Each of a robot's three belt axes needs a movable seat for its idler, 1,200 a year in all, with 4 mm of travel to tighten the belt. The idler is 17 mm wide with 22 mm flanges, turns on an M5 screw, and must run with its middle 15 mm above the axis' floor, where a stalled carriage makes the belt pull with up to 250 N. Fixed in that floor, 17 mm beyond the idler's axis on the side away from the motor, are a 6 mm post standing 20 mm high and an M4 thread 7.5 mm to either side of it.

I mill an L from 6061 plate. Its foot is 6.5 mm thick, because that plus half the idler's width puts the belt at 15 mm. An M5 thread through the foot takes the idler's screw.

Three slots let the foot slide 4 mm past the post and the two clamping screws. At 24 mm wide, the foot just carries those screws' heads.

Beyond the post a 6 mm lug rises to 21 mm, with an M4 jack screw 17 mm above the floor. The screw pushes on the post and so draws the block away from the motor. It works only 2 mm above the belt's line of pull, so the block hardly tips. The foot is weakest across its three slots, where 8.7 mm of width is left: at 250 N it bends with at most 250 x 13.75 / 61 = 56 MPa. Once the belt is tight, the two clamping screws hold the setting.

The part in CadQuery (millimetres):

```python
"""Tension block."""

import cadquery as cq

SIDES = (-1, 1)
TENSION_W, TENSION_T, TENSION_X, LUG_T, LUG_H, TAKE_UP = 24, 6.5, (-31, 8), 6, 21, 4
POST_X = -17
POST_D = 6
JACK_Z = 17
JACK_D = 4
IDLER_D = 5
CLEARANCE = {3: 3.4, 4: 4.5, 5: 5.5, 6: 6.6}

end = cq.Workplane("XY", origin=(TENSION_X[0], 0, 0))
lug = end.box(LUG_T, TENSION_W, LUG_H, centered=(False, True, False))

result = (
    end.box(TENSION_X[1] - TENSION_X[0], TENSION_W, TENSION_T, centered=(False, True, False))
    .union(lug)
    # Slots for the tension screws and the post
    .copyWorkplane(cq.Workplane("XY"))
    .pushPoints([(POST_X, s * 7.5) for s in SIDES])
    .slot2D(CLEARANCE[4] + TAKE_UP, CLEARANCE[4])
    .cutBlind(TENSION_T)
    .copyWorkplane(cq.Workplane("XY"))
    .pushPoints([(POST_X, 0)])
    .slot2D(POST_D + 0.3 + TAKE_UP, POST_D + 0.3)
    .cutBlind(TENSION_T)
    # Tapped holes for the idler and jack screws
    .copyWorkplane(cq.Workplane("XY"))
    .circle(IDLER_D / 2)
    .cutBlind(TENSION_T)
    .copyWorkplane(cq.Workplane("YZ", origin=(TENSION_X[0], 0, JACK_Z)))
    .circle(JACK_D / 2)
    .cutBlind(LUG_T)
)
```
